The last joint of a robot's wrist is driven through a right-angle gear pair, 1:1. This gear sits on the input shaft of a small strain wave reducer. All distances are from the point where the two shafts' axes cross.

- Mate: 16 teeth, module 1.5, pitch diameter 24 mm, stub teeth.
- Shaft: 8 mm, less 0.03, from 10 mm to a shoulder at 22.5 mm, with a 2 mm parallel key.
- A shim of about 0.5 mm between shoulder and gear sets the mesh.
- The reducer's small bearings must not feel any pressing force when the gear is fitted.
- Gear and reducer enter the wrist together through a 28 mm bore.
- Torque 0.4 N m at peak; speed 3,750 rpm, in grease.
- The plant's fitters must be able to take it off again.

Yearly need: 400.

Fitting decides this gear more than load does: 0.4 N m at 12 mm radius is only about 33 N. A press fit would send its force through the reducer's bearings. So the bore is a plain 8 mm, which slides on by hand. A key carries the torque, and removable retaining compound takes up the play.

The back face lies at 22 mm, which leaves 0.5 mm for the shim. The hub is 14 mm in diameter, so 2 mm of steel remains above the keyway. The front is cut off at 8.6 mm, just beyond the shaft's end. At 25.7 mm the gear passes the 28 mm bore.

I take 16MnCr5, turn the blank, mill the 16 straight teeth toward the apex with an end mill and broach the keyway. Then it is case-hardened against wear, and the bore is ground.

The part in FreeCAD (millimetres):

```python
"""Input mitre gear."""

import math
import FreeCAD as App
import Part
from FreeCAD import Vector

ORIGIN = Vector(0, 0, 0)
Z = Vector(0, 0, 1)
PRESSURE_ANGLE, BACKLASH = 20, 0.08


def half_tooth(module, teeth, radius):
    """Half the angle of an involute tooth at a radius, in degrees."""
    pitch = module * teeth / 2
    rolls = [math.acos(min(1, pitch * math.cos(math.radians(PRESSURE_ANGLE)) / r)) for r in (pitch, radius)]
    at_pitch, here = [math.tan(a) - a for a in rolls]
    return math.degrees((math.pi * module / 2 - BACKLASH) / (2 * pitch) + at_pitch - here)


SMALL_BEARING = (8, 16, 5)
MITRE_BACK = 22
MITRE_MODULE, SMALL_MITRE_TEETH = 1.5, 16  # stub teeth
MITRE_ADDENDUM, MITRE_DEDENDUM = 0.8 * MITRE_MODULE, MITRE_MODULE
MITRE_FRONT = 8.6
HUB = 14
CHAMFER = 0.3
KEY = 2


def mitre_point(teeth, height, across=0):
    """A point on the heel of a mitre gear, that high over the pitch cone."""
    pitch = MITRE_MODULE * teeth / 2
    return Vector(pitch + height / math.sqrt(2), across, pitch - height / math.sqrt(2))


def mitre_flank(teeth):
    """Three points on one flank of a tooth gap at the heel, from the root up."""
    virtual = teeth * math.sqrt(2)
    pitch = MITRE_MODULE * virtual / 2
    heights = (-MITRE_DEDENDUM, 0, MITRE_ADDENDUM + 0.2)
    return [mitre_point(teeth, h, (pitch + h) * math.tan(math.radians(180 / virtual - half_tooth(MITRE_MODULE, virtual, pitch + h))) + 0.02) for h in heights]


def mitre_blank(teeth, hub, bore):
    front, back, c = MITRE_FRONT, MITRE_BACK, CHAMFER
    tip, heel = mitre_point(teeth, MITRE_ADDENDUM), mitre_point(teeth, -MITRE_DEDENDUM - 1)
    points = [
        (tip.x * front / tip.z, front),
        (tip.x, tip.z),
        (tip.x, heel.z - c),
        (tip.x - c, heel.z),
        (hub / 2, heel.z),
        (hub / 2, back - c),
        (hub / 2 - c, back),
        (bore / 2 + c, back),
        (bore / 2, back - c),
        (bore / 2, front + c),
        (bore / 2 + c, front),
    ]
    outline = Part.makePolygon([Vector(r, 0, z) for r, z in points + points[:1]])
    return Part.Face(outline).revolve(ORIGIN, Z, 360)


def mitre_gear(teeth, hub, bore):
    """A straight mitre gear with its apex at the origin. A gap lies along +X."""
    left = mitre_flank(teeth)
    right = [Vector(p.x, -p.y, p.z) for p in left]
    ends = []
    for f in (0.55, 1.25):
        a, b = [p * f for p in left], [p * f for p in right]
        ends.append(Part.Wire([
            Part.Arc(a[0], a[1], a[2]).toShape(),
            Part.makeLine(a[2], b[2]),
            Part.Arc(b[2], b[1], b[0]).toShape(),
            Part.makeLine(b[0], a[0]),
        ]))
    gap = Part.makeLoft(ends, True, True)
    gear = mitre_blank(teeth, hub, bore)
    for k in range(teeth):
        gear = gear.cut(gap.rotated(ORIGIN, Z, k * 360 / teeth))
    return gear


gear = mitre_gear(SMALL_MITRE_TEETH, HUB, SMALL_BEARING[0])
keyway_top = (SMALL_BEARING[0] + KEY) / 2
keyway = Part.makeBox(keyway_top, KEY, MITRE_BACK, Vector(0, -KEY / 2, 0))

result = gear.cut(keyway)
Part.show(result)
```
